We need the core sheet for a six-tooth motor stator. Thirty sheets, bonded, make a stack of 10.5 mm; with 4,000 motors a year that is 120,000 sheets.

Measured from the shaft's axis:
- The stack slides into a square aluminium bore of 14.00 with R0.5 corners. The housing carries no flux.
- An eight-pole magnet, 8.0 mm across, turns inside at up to 6000 rpm. All eccentricities together may reach 0.115.
- Each tooth gets 32 turns of wire, 0.305 over its enamel, on a 0.06 liner. A needle lays them from the bore and needs 0.85 free between finished coils.
- Four corners, at 45° on a 15.6 circle: two M1.6 screws pass through, and two 1.7 mm pegs of each end insulator plug in.

Smooth running matters, so keep cogging low. The winding may reach 130 °C.

Thirty sheets in 10.5 mm means 0.35 mm steel, and M270-35A suits the 400 Hz that eight poles give at 6000 rpm. At 120,000 a year a progressive die pays: it pierces the corner holes, then bore and slots together, and blanks the square.

The outline is 13.98, which slides in the 14.00 bore. The 8.3 bore leaves a gap of 0.15, just over the worst eccentricity. The teeth are straight, 1.3 wide, and the slots are fully open, about 3.3 mm between the tips. The needle needs that opening, and bridges between the tips would short-circuit the flux of such small poles. Tips rounded to R0.35 keep the cogging low.

The slots end on a 12.9 circle. That leaves a yoke of 0.54 at the flats, which nears saturation there but closes the circuit without the housing. The corner holes are 1.8, clear of both screws and pegs, with a web of 0.45 to the slots.

The model, in build123d:

```python
"""Lamination."""

import math
from build123d import *

FLANGE = 15
FREE_D = 1.8  # clearance for M1.6
HOUSING_WALL = 0.5
HOUSING_BORE = FLANGE - 2 * HOUSING_WALL
SPIGOT_R = 0.6
TIE_PCD = 15.6
STACK_W = HOUSING_BORE - 0.02  # stacked true on its outline, it slides into the housing and is bonded
LAMINATION_T = 0.35
TEETH = 6
BORE_D = 8.3
YOKE_D = 12.9
TOOTH_W = 1.3
TOOTH_R = 0.2
TOOTH_TIP_R = 0.35  # keeps the cogging low
BOND = 0.02


def stator_window():
    """The bore and the six slots between straight teeth"""
    with BuildSketch(mode=Mode.PRIVATE) as window:
        Circle(YOKE_D / 2)
        with PolarLocations(0, TEETH // 2, angular_range=180):
            Rectangle(STACK_W, TOOTH_W, mode=Mode.SUBTRACT)
        Circle(BORE_D / 2)
        fillet([v for v in window.vertices() if abs(v.Y) > BOND and math.hypot(v.X, v.Y) > YOKE_D / 2 - BOND], TOOTH_R)
        fillet([v for v in window.vertices() if abs(v.Y) > BOND and math.hypot(v.X, v.Y) < BORE_D / 2 + BOND], TOOTH_TIP_R)
    return window.sketch


with BuildPart() as lamination:
    with BuildSketch():
        RectangleRounded(STACK_W, STACK_W, SPIGOT_R)
        add(stator_window(), mode=Mode.SUBTRACT)
        with PolarLocations(TIE_PCD / 2, 4, 45):
            Circle(FREE_D / 2, mode=Mode.SUBTRACT)
    extrude(amount=LAMINATION_T)

result = lamination.part
```
